In a carousel cabinet, levers keep the carriers level as they go round the end turns. This part is the outer wall of the curved groove that their rollers follow.

The roller is 32 mm in diameter and 14 mm wide. Its near face runs 5.5 mm from a flat steel plate, 54 mm wide and centred on the path, to which your part is welded. From one end, the roller's centre follows a 15 mm straight, then radii of 309, 989, 410, 262 and 199 mm through 6, 11, 16, 30 and 54 degrees, then the first four arcs in reverse order, and a 65 mm straight.

About 30 degrees past the crown, on the way to the longer straight, the lever passes its dead point, and it has little hold just beyond. Give the roller 3 to 4 mm more room from there to 50 degrees. Elsewhere the roller may press outward with 700 N. Yearly need: 800.

The wall has constant thickness and height, so a 3 × 20 mm flat bar rolled to shape wastes far less than cutting a thick curved block. S235 rolls and welds easily, and the bar is coated together with its plate.

Its inner face lies 17 mm outside the roller's path, which leaves 1 mm beside the 16 mm roller radius. The 20 mm height covers the whole roller, whose far face is 19.5 mm from the plate.

On the flank with the dead point I change the radii: 24 mm more on the crown's second half, 38 mm less on the next arc, then 24 mm more on two arcs. The wall swings out by up to 4 mm and returns to its line before the 65 mm straight, without a step.

The roller presses 12.5 mm above the weld. If 40 mm of bar shares 700 N, the root sees 700 × 12.5 / 60 = 146 MPa. That assumption should be tested.

CAD program (OpenSCAD, mm):

```openscad
/*
Outer guide. z = 0 is the plate's face, and the wall stands on it toward -z; the 15 mm straight is at -x.

The levers' pivots run on a path of the same shape as the rollers', so "the pivots' path" below gives the rollers' curve.
*/

$fn = 720;

TRACK = 3;
CHAIN_PITCH = 25.4;
TEETH = 34;
STEP_LINKS = TEETH / 2;
STEP = STEP_LINKS * CHAIN_PITCH;
CHAIN_R = CHAIN_PITCH / 2 / sin(180 / TEETH);
ARM_L = 258;
ROLLER_D = 32;
PIVOT_Y = CHAIN_R + sqrt(pow(ARM_L, 2) - pow(STEP, 2) / 4);
GROOVE = ROLLER_D + 2;
GUIDE_H = 20;
TURN_TAILS = [15, 65];  // at -x and +x; unequal, so that a carrier's right and left rollers never cross a joint together
FLANK_ARCS = [[309, 6], [989, 11], [410, 16], [262, 30]];  // radius and angle along the pivots' path into a turn
EASING = [24, -38, 24, 24, 0];  // on the radii down the flank where the lever passes its dead point: 4 more a side, so that the other lever bears

// Heading (clockwise from +y) and remaining height after the first n flank arcs.
function flank_heading(n) = n == 0 ? 0 : flank_heading(n - 1) + FLANK_ARCS[n - 1][1];
function flank_y(n) = n == 0 ? PIVOT_Y :
    flank_y(n - 1) - FLANK_ARCS[n - 1][0] * (cos(flank_heading(n - 1)) - cos(flank_heading(n)));

// Radius and angle of each arc of a turn, `shift` outside the pivots' path and eased outward (1) or inward (-1); the crown joins the two flanks.
function turn_arcs(shift = 0, eased = 0) =
    let (
        n = len(FLANK_ARCS),
        heading = flank_heading(n),
        crown = [flank_y(n) / cos(heading), 90 - heading],
        half = [for (arc = concat(FLANK_ARCS, [crown])) [arc[0] + shift, arc[1]]]
    )
    concat(half, [for (i = [0 : n]) [half[n - i][0] + eased * EASING[i], half[n - i][1]]]);

// Point reached from p by a clockwise arc that starts at the given heading.
function arc_point(p, heading, radius, angle) =
    p + radius * [cos(heading) - cos(heading + angle), sin(heading + angle) - sin(heading)];

// Points of tangent arcs, one after the other, from p.
function arc_path(p, arcs, heading = 0, i = 0) =
    i == len(arcs) ? [p] :
    let (
        radius = arcs[i][0],
        angle = arcs[i][1],
        steps = ceil(angle * $fn / 360)
    )
    concat(
        [for (k = [0 : steps - 1]) arc_point(p, heading, radius, angle * k / steps)],
        arc_path(arc_point(p, heading, radius, angle), arcs, heading + angle, i + 1)
    );

// One edge of a band, with its straight tails.
function turn_edge(shift, eased) =
    let (
        start = [-PIVOT_Y - shift, -STEP / 2],
        turn = arc_path(start, turn_arcs(shift, eased))
    )
    concat([start - [0, TURN_TAILS[0]]], turn, [turn[len(turn) - 1] - [0, TURN_TAILS[1]]]);

// A band along the pivots' path over the top of a sprocket, between two offsets from it.
module turn_band(inner, outer, eased = 0) {
    inside = turn_edge(inner, eased);
    outside = turn_edge(outer, eased);
    polygon(concat(outside, [for (i = [len(inside) - 1 : -1 : 0]) inside[i]]));
}

translate([0, 0, -GUIDE_H])
    linear_extrude(height = GUIDE_H)
        turn_band(GROOVE / 2, GROOVE / 2 + TRACK, eased = 1);
```
